Mains and computer leads enter a bench instrument through a window low in its 10 mm thick side wall. This piece fills the window and carries both sockets.

Datum: the window's centre; u forward, v up, in mm.
- Window 112 × 66, corners R8. M4 threads in the wall's inner side at u ±63, v ±40.
- Mains inlet, C14 with switch and fuse: body 27.1 × 47.1 at u −20, flange 31 × 51.5 with screw ears 50 across, M3 screws at (−40, 0) and (0, 0).
- USB type B socket: body 23.6 in diameter at u 30, flange 26 × 31, M3 screws at (20.5, 12) and (39.5, −12).
- Flanges may not stand out from the wall's outer face.
- It must bear plugs being pushed in and pulled out, and be fit for earthing.
- 20 are built each year.

Socket cut-outs straight in a 10 mm wall would be too thick for flange-mounted sockets, so a thin plate behind the window carries them. I use 2 mm steel, laser cut and powder coated: stiff enough for a plug's push over this short span, and an earth connection can be welded to it. This is an M4 stud on the inner face at (8, −24), which the program leaves out. It must be welded on before coating, with its thread and the earth lug's seat masked, because powder coat insulates.

The plate is 140 × 94 mm and overlaps the window by 14 mm all round, with its four 4.5 mm holes in the middle of that overlap. It goes on from inside, so a plug pushed in loads the four screws, and one pulled out presses the plate against the wall. The 3 mm flanges then lie 7 mm below the wall's outer face, where nothing knocks them.

The inlet's opening is 27.5 × 47.5 mm with R2 corners and the USB hole is 24 mm, each 0.4 mm over the body. The M3 holes are 3.4 mm.

CAD program (build123d, mm):

```python
"""Connector plate."""

from build123d import *

SHEET = 2
CLEAR = {3: 3.4, 4: 4.5, 5: 5.5, 6: 6.6}  # clearance holes
PORT_L = 112
PORT_H = 66
PORT_LAP = 14
PORT_SCREWS = [(s * (PORT_L + PORT_LAP) / 2, t * (PORT_H + PORT_LAP) / 2) for s in (-1, 1) for t in (-1, 1)]
INLET_AT, INLET_CUT, INLET_SCREWS = -20, (27.5, 47.5), [(-20, 0), (20, 0)]  # IEC 60320 C14
SOCKET_AT, SOCKET_HOLE, SOCKET_SCREWS = 30, 24, [(-9.5, 12), (9.5, -12)]  # D-size flange, USB type B
PORT_FIXINGS = [(INLET_AT + u, v) for u, v in INLET_SCREWS] + [(SOCKET_AT + u, v) for u, v in SOCKET_SCREWS]


def pierce(d, centres):
    """Round holes in the sketch that is being built."""
    with Locations(*centres):
        Circle(d / 2, mode=Mode.SUBTRACT)


with BuildPart() as part:
    with BuildSketch():
        RectangleRounded(PORT_L + 2 * PORT_LAP, PORT_H + 2 * PORT_LAP, 4)
        pierce(CLEAR[4], PORT_SCREWS)
        pierce(CLEAR[3], PORT_FIXINGS)
        pierce(SOCKET_HOLE, [(SOCKET_AT, 0)])
        with Locations((INLET_AT, 0)):
            RectangleRounded(*INLET_CUT, 2, mode=Mode.SUBTRACT)
    extrude(amount=SHEET)

result = part.part
```
